Chips and fingers should stay out of the cam cavity in the front of a small two-jaw gripper. Design the plate that closes it.

Sizes in mm from the centre of its seat, z outward, jaws along x. The seat is a round recess, 52.2 across and 1.9 deep, round a cavity 36 across. Two M3 threads lie at radius 21, at -45° and 135° from x. Nothing may stand above the recess, since workpieces pass over it.

Two jaws pass through the plate. Each is 11.96 wide, and its inner end moves between x 15 and x 23.2 on its own side. Below the seat, the cam rises to z -0.5 and the jaws' tongues lie at z -0.6. The plate carries no working load, only knocks and wiping. It is the face that the customer sees. We build 1,500 grippers a year.

With no working load, the plate can be flat sheet. I choose stainless 304: it takes knocks and wiping without a coating, and it can be polished. Laser cutting makes the outline without a tool; the holes are then drilled and countersunk in a jig.

The disc is 51.6 mm across, 0.3 clear all round in its recess. It is 1.9 thick and ends flush. Stock sheet is 2 mm and would stand 0.1 proud, so it is ground down to 1.9 before it is polished. That thickness also takes the whole 1.65 mm head of an M3 countersunk screw, so nothing stands out. It can't grow inward, where the cam comes within 0.5 mm.

Two notches, open to the rim, let the jaws through. They are 12.6 wide, 0.32 clear on each side of a jaw, and begin at x 12, 3 mm inside the closed jaw's end. Part of each notch stays bare: 3 mm of its length with the jaws closed, 11.2 mm with them open. Small chips can get in there, and the plate doesn't keep fingers out either. A fingertip can dip about 2.5 mm into the open notch, down to the cam or the tongue, and the closing jaw then pinches it against the notch's end. The jaw needs its 8.2 mm of travel, so no shorter notch cures this: the gripper must work behind a guard, and hands may reach in only when it can't move.

CAD program (FreeCAD, mm):

```python
"""Cover."""

import math
import FreeCAD as App
import Part
from FreeCAD import Vector

COVER_D, COVER_T = 51.6, 1.9
NOTCH_X, NOTCH_W, NOTCH_R = 12, 12.6, 0.6
SCREW_R, SCREW_ANGLE = 21, -45
SCREW_HOLE, SCREW_SINK = 3.4, 6.3  # countersink to ISO 15065
JAW_L = 28


def polar(r, angle):
    return r * math.cos(math.radians(angle)), r * math.sin(math.radians(angle))


SCREWS = [polar(SCREW_R, SCREW_ANGLE + turn) for turn in (0, 180)]

cover = Part.makeCylinder(COVER_D / 2, COVER_T)

for x in (-NOTCH_X - JAW_L, NOTCH_X):
    jaw = Part.makeBox(JAW_L, NOTCH_W, COVER_T, Vector(x, -NOTCH_W / 2, 0))
    upright = [e for e in jaw.Edges if e.BoundBox.ZLength > COVER_T / 2]
    cover = cover.cut(jaw.makeFillet(NOTCH_R, upright))

for x, y in SCREWS:
    cover = cover.cut(Part.makeCylinder(SCREW_HOLE / 2, COVER_T, Vector(x, y, 0)))
    # 90 degree countersink: as deep to its tip as its radius
    sink = Part.makeCone(SCREW_SINK / 2, 0, SCREW_SINK / 2, Vector(x, y, COVER_T), Vector(0, 0, -1))
    cover = cover.cut(sink)

result = cover
Part.show(result)
```
